At each end of a vehicle a warning lamp throws a red spot on the floor ahead. It sits in a sheet-steel recess, 172 × 110 mm inside, and needs a holder that lets it be tilted and locked, about 35 degrees down. The lamp is 150 mm wide, 64 high and 60 deep with 10 mm rounded edges, weighs 0.7 kg and has an M8 thread in the middle of each end. From the centre of the recess's back, there are two M5 threads at x = ±45, y = 40, and a cable grommet with a 33 mm lip at y = 5. The lamp's axis belongs at y = -12. The lamp is fitted to its holder on the bench. Vibration from a rough floor is constant; 40 holders a year.

The lamp has a thread in each end, so a U of sheet that grips it between two legs gives both the pivot and the lock: tightening the M8 screws clamps it at any angle. I bend it from 3 mm S235, 156 wide outside for the 150 mm lamp and 96 high. That leaves 8 mm at the sides of the recess and 7 above and below.

The pivot stands 48 mm from the back. The lamp's rounded corners swing on a radius of 40, so they clear the sheet behind by 5 mm.

Both fixing screws lie 52 mm above the pivot, outside that swing, and a driver reaches them with the lamp already in place. A 35 mm hole goes over the grommet's lip. The legs run 18 mm past the pivot and have their corners cut off by 22 mm. After bending the part is tumbled to take off the sharp edges, then powder-coated.

The part in CadQuery (millimetres):

```python
"""Lamp bracket."""

import cadquery as cq

PANEL_T = 3
LAMP = (150, 64, 60)
LAMP_OUT = 48
LAMP_DROP = 12
LAMP_BRACKET_H = 96
LAMP_SCREWS = ((45, 40), (-45, 40))
LAMP_HOLE = 30
LAMP_HOLE_RISE = 5
CLEARANCE = {3: 3.4, 4: 4.5, 5: 5.5, 6: 6.6, 8: 9, 10: 11, 12: 13.5, 16: 17.5}  # ISO 273


def channel(width, height, thickness, length):
    """A U whose back lies at 0 and whose legs stand up."""
    inside = (
        cq.Workplane("XY", origin=(0, 0, thickness))
        .box(width - 2 * thickness, length, height, centered=(True, True, False))
        .edges("|Y and <Z")
        .fillet(thickness)
    )
    return (
        cq.Workplane("XY")
        .box(width, length, height, centered=(True, True, False))
        .edges("|Y and <Z")
        .fillet(2 * thickness)
        .cut(inside)
    )


width = LAMP[0] + 2 * PANEL_T
screw_holes = cq.Workplane("XY").pushPoints(LAMP_SCREWS).circle(CLEARANCE[5] / 2).extrude(PANEL_T)
lamp_hole = cq.Workplane("XY").center(0, LAMP_HOLE_RISE).circle((LAMP_HOLE + 5) / 2).extrude(PANEL_T)
pivot_holes = (
    cq.Workplane("YZ")
    .center(-LAMP_DROP, LAMP_OUT)
    .circle(CLEARANCE[8] / 2)
    .extrude(width / 2, both=True)
)

result = (
    channel(width, LAMP_OUT + 18, PANEL_T, LAMP_BRACKET_H)
    .edges("|X and >Z")
    .chamfer(22)
    .cut(screw_holes)
    .cut(lamp_hole)
    .cut(pivot_holes)
)
```
